- One bar across three live poles at 30 mm pitch (800 V insulation); any pole or the test button turns it to free the latch. 100,000 a year.
- Datum: bar axis and middle pole. "Front" faces the latch.
- Bearings: 6.2 mm bores in two walls, 14.3 to 16.3 mm either side of the middle.
- It carries a steel catch in the middle, 6 x 1.2 mm, from 1.5 mm behind the axis to 8.85 mm in front, with a 1.6 mm hole 1 mm in front. The latch presses its end with about 15 N and lets go after 6°; the bar can turn 15°.
- At each pole, a 2 mm screw pushes from behind, 10 mm above the axis, and an armature edge from the front, 8 mm below.
- Button: presses down 5.2 to 5.7 mm in front, 18.6 mm to one side.
- Stops: posts 15.3 to 19.7 mm either side, from 4.8 mm behind, tops 1.2 mm below the axis.
- Latch spring: 3.7 mm inside, about 1 N, seated 5.3 mm up in front.

Since the bar joins three poles, it must be an insulator. I press it in bakelite over the steel catch, parted on the axis so that everything pulls straight out. The resin fills the catch's hole and locks it in.

The latch pushes close to the axis, so tripping mainly has to beat friction: 15 x 0.15 x (8.85 + 3) = 27 N·mm. At the start the latch bears on the catch's top edge, 0.6 mm above the axis, which adds 15 x 0.6 = 9 N·mm, and the spring adds 5 N·mm. At 10 mm these 41 N·mm take about 4 N on the screw.

The 6 mm shaft also has to pass a push from an outer pole to the middle. With 41 N·mm over 30 mm and a shear modulus of 3 GPa it twists about 0.2°, little beside the 6° needed.

Each pole has a paddle 6 mm wide and 2.4 mm thick. It reaches 12.5 mm up and 9.5 mm down, past both the screw and the armature.

Fingers 16.5 to 20.2 mm from the middle take the button in front and the stops behind. They run 0.2 mm outside the bearing walls, so they also locate the bar endways. A tapered spigot centres the spring.

CAD program (OpenSCAD, mm):

```openscad
// Trip bar.

$fn = 96;

SEAM = 41;
PITCH = 30;
POLES = [-PITCH, 0, PITCH];
DRAFT = 0.6;
LATCH = [-27, 24];
BEAK = [-2.5, 16.7];
BAR = [-38.5, SEAM];
BAR_D = 6;
PADDLE = 1.2;
BAR_SEAT = [PADDLE, 5.3];
_reach = LATCH[0] + BEAK[0] - BAR[0] - 0.15;
CATCH_T = 1.2;
CATCH_HOLES = [[1, 0, 1.6]];

module oblong(x0, x1, y0, y1, r) {
    offset(r = r) offset(delta = -r)
        translate([x0, y0]) square([x1 - x0, y1 - y0]);
}

// Stands a moulded feature on the middle of the bar, toward z, on both sides of the middle plane.
module paired(z) {
    for (side = [0, 1])
        mirror([0, side, 0]) mirror([0, 0, z < 0 ? 1 : 0]) children();
}

module block(xs, ys, z) {
    size = [xs[1] - xs[0], ys[1] - ys[0]];
    inset = 2 * abs(z) * tan(DRAFT);
    paired(z)
        translate([(xs[0] + xs[1]) / 2, (ys[0] + ys[1]) / 2, 0])
            linear_extrude(height = abs(z),
                           scale = [1 - inset / size[0], 1 - inset / size[1]])
                square(size, center = true);
}

function span(middle, half) = [middle - half, middle + half];

// The trip bar lies with its paddles along x; +z faces the latch.
module trip_bar_body() {
    rotate([90, 0, 0]) cylinder(d = BAR_D, h = 2 * PITCH + 10, center = true);
    for (y = POLES)
        linear_extrude(height = 2 * PADDLE, center = true)
            oblong(-12.5, 9.5, y - 3, y + 3, 1);
    for (z = [7, -6.5]) // fingers for the button and the stops
        block(span(0, PADDLE + 0.05), [16.5, 20.2], z);
    translate([-BAR_SEAT[1], 0, PADDLE]) cylinder(r1 = 1.3, r2 = 0.9, h = 2.4);
}

module make_catch() {
    linear_extrude(height = CATCH_T, center = true)
        difference() {
            oblong(-1.5, _reach, -3, 3, 0.6);
            for (hole = CATCH_HOLES)
                translate([hole[0], hole[1]]) circle(d = hole[2]);
        }
}

difference() {
    trip_bar_body();
    rotate([0, -90, 0]) make_catch();
}
```
